- Holds a handheld computer upright on a robot's back. The computer goes in from above.
- Datum: the chest's flat rear face, centre line, at the height of the computer's underside.
- Computer: 72 wide, 15 thick, 122 high, in mm; 0.21 kg with its camera card.
- A cross bar, 78.5 up, bears on the screen side, 18.7 from the chest's face. Foam pads squeezed to 2.5 go behind the computer.
- A hook-and-loop strap 20 wide, stuck to the middle of the cradle's back from 72 to 84 up, hooks onto the computer's back and keeps it from sliding up.
- A plug 20 wide enters the middle of the computer's underside.
- Keys on the screen side start 15 up, at 16 to each side.
- M2.5 screws enter the chest at x ±27, 8 and 44 up.
- A fall on the back throws the computer outward with about 50 N.
- Three a year.

One sheet can be back, sides and hooks, so the cradle is cut by laser from 1.21 mm 5052 and bent. With the 2.5 mm foam its back puts the computer exactly against the cross bar.

Side flanges stand 72.6 mm apart and leave 0.3 mm on each side. Two hooks, each 12 mm wide, carry the computer; the 22 mm between them passes the plug. Their lips flare outward to lead the computer in and end about 12 mm up, below the keys.

If the lips take half of the 50 N, each sees about 13 N at 7 mm: 13 x 7 / (12 x 1.21² / 6) = 31 MPa, which is low for this alloy. Two windows lighten the back.

CAD program (FreeCAD, mm):

```python
"""Cradle. The computer stands in its two hooks, whose flared lips lead it in, between its side flanges.

z points up and y to the robot's front; the brief's datum lies at x = 0, y = -17.46, z = 46.
"""

import math

import FreeCAD as App
import Part
from FreeCAD import Vector

X = Vector(1, 0, 0)
Y = Vector(0, 1, 0)
Z = Vector(0, 0, 1)
M25_FREE = 2.7
STRUT = 3.5
CORNER = 2.0
THIN_SHEET = 1.21
SQUARE = 34.925
BEND_R = 1.6
POWER_Z = 72.0
POWER_HOLES = [(x, z) for x in (-27, 27) for z in (-18, 18)]
PDA_T = 15.0
PDA_Z = 46.0
CUSHION = 2.5
PDA_Y = -SQUARE / 2 - THIN_SHEET - CUSHION  # the computer's back
CRADLE_HALF, CRADLE_LOW, CRADLE_SIDE, CRADLE_SIDE_Z = 36.3, 48.0, 14.0, (66.0, 130.0)
CRADLE_HOOK_X, CRADLE_HOOK, CRADLE_FLARE, FLARE_ANGLE = (11.0, 23.0), 7.0, 6.0, 30.0
CRADLE_CELLS = [[(-20, 54), (20, 54), (20, 86), (-20, 86)], [(-30, 96), (30, 96), (30, 119), (-30, 119)]]


def mirrored(points):
    return [(-p[0], *p[1:]) for p in points]


def symmetric(half):
    """A whole outline from its right half."""
    return [*half, *mirrored([p for p in half[::-1] if p[0]])]


def outline(corners):
    """A polygon; a corner's third number is its radius."""
    points = [Vector(c[0], c[1], 0) for c in corners]
    bends = []
    for i, p in enumerate(points):
        r = corners[i][2] if len(corners[i]) > 2 else 0
        if not r:
            bends.append((p, None, p))
            continue
        u = (points[i - 1] - p).normalize()
        v = (points[(i + 1) % len(points)] - p).normalize()
        half = u.getAngle(v) / 2
        run = r / math.tan(half)
        middle = p + (u + v).normalize() * (r / math.sin(half) - r)
        bends.append((p + u * run, middle, p + v * run))
    edges = []
    for i, (start, middle, end) in enumerate(bends):
        edges.append(Part.LineSegment(bends[i - 1][2], start).toShape())
        if middle is not None:
            edges.append(Part.Arc(start, middle, end).toShape())
    return Part.Face(Part.Wire(edges))


def windows(cells, strut=STRUT, r=CORNER):
    """The windows of a lattice; each rectangular cell is drawn along the middle of its struts."""
    faces = []
    for cell in cells:
        (x0, y0), (x1, y1) = cell[0], cell[2]
        x0, y0, x1, y1 = x0 + strut / 2, y0 + strut / 2, x1 - strut / 2, y1 - strut / 2
        faces.append(outline([(x0, y0, r), (x1, y0, r), (x1, y1, r), (x0, y1, r)]))
    return faces


def discs(spots, d):
    return [Part.Face(Part.Wire(Part.makeCircle(d / 2, Vector(a, b, 0)))) for a, b in spots]


def strip(middle, t, r):
    """The section of a bent sheet along its middle line; r is the inside radius."""
    points = [Vector(a, b, 0) for a, b in middle]
    ways = [(b - a).normalize() for a, b in zip(points, points[1:])]
    left, right = [], []
    for p, a, b in zip(points, [ways[0], *ways], [*ways, ways[-1]]):
        across = Vector(-a.y - b.y, a.x + b.x, 0) * (t / 2 / (1 + a.dot(b)))
        turn = a.cross(b).z
        if abs(turn) < 1e-9:
            radii = (0, 0)
        elif turn > 0:
            radii = (r, r + t)
        else:
            radii = (r + t, r)
        left.append((p.x + across.x, p.y + across.y, radii[0]))
        right.append((p.x - across.x, p.y - across.y, radii[1]))
    return outline([*right, *left[::-1]])


def side_wall(x):
    return App.Placement(Vector(x, 0, 0), App.Rotation(Vector(1, 1, 1), 120))


def cross_wall(y):
    return App.Placement(Vector(0, y, 0), App.Rotation(X, 90))


def floor_wall(z):
    return App.Placement(Vector(0, 0, z), App.Rotation())


def plate(plane, sketch, way):
    """The sketch, laid on the plane and extruded along way."""
    return sketch.transformed(plane.toMatrix()).extrude(way)


POWER_SCREWS = [(x, POWER_Z + z) for x, z in POWER_HOLES]

t = THIN_SHEET
x, y, shelf, lip = CRADLE_HALF + t / 2, -SQUARE / 2 - t / 2, PDA_Z - t / 2, PDA_Y - PDA_T - 0.1 - t / 2
flare = App.Rotation(Z, FLARE_ANGLE).multVec(Vector(0, CRADLE_FLARE, 0))
hook = [(y, PDA_Z + BEND_R + 6), (y, shelf), (lip, shelf), (lip, shelf + CRADLE_HOOK), (lip + flare.x, shelf + CRADLE_HOOK + flare.y)]

cradle = plate(floor_wall(CRADLE_SIDE_Z[0]), strip([(-x, y - CRADLE_SIDE), (-x, y), (x, y), (x, y - CRADLE_SIDE)], t, BEND_R),
               Z * (CRADLE_SIDE_Z[1] - CRADLE_SIDE_Z[0]))
pieces = [plate(cross_wall(-SQUARE / 2), outline(symmetric([(CRADLE_HALF - 4, CRADLE_LOW, 3), (CRADLE_HALF - 4, CRADLE_SIDE_Z[0])])), Y * -t)]
for s in (-1, 1):
    pieces.append(plate(side_wall(s * CRADLE_HOOK_X[0]), strip(hook, t, BEND_R), X * (s * (CRADLE_HOOK_X[1] - CRADLE_HOOK_X[0]))))
cradle = cradle.multiFuse(pieces).removeSplitter()

openings = [*discs(POWER_SCREWS, M25_FREE), *windows(CRADLE_CELLS)]
cradle = cradle.cut([plate(cross_wall(-SQUARE / 2), sketch, Y * -t) for sketch in openings])

result = cradle.removeSplitter()
Part.show(result)
```
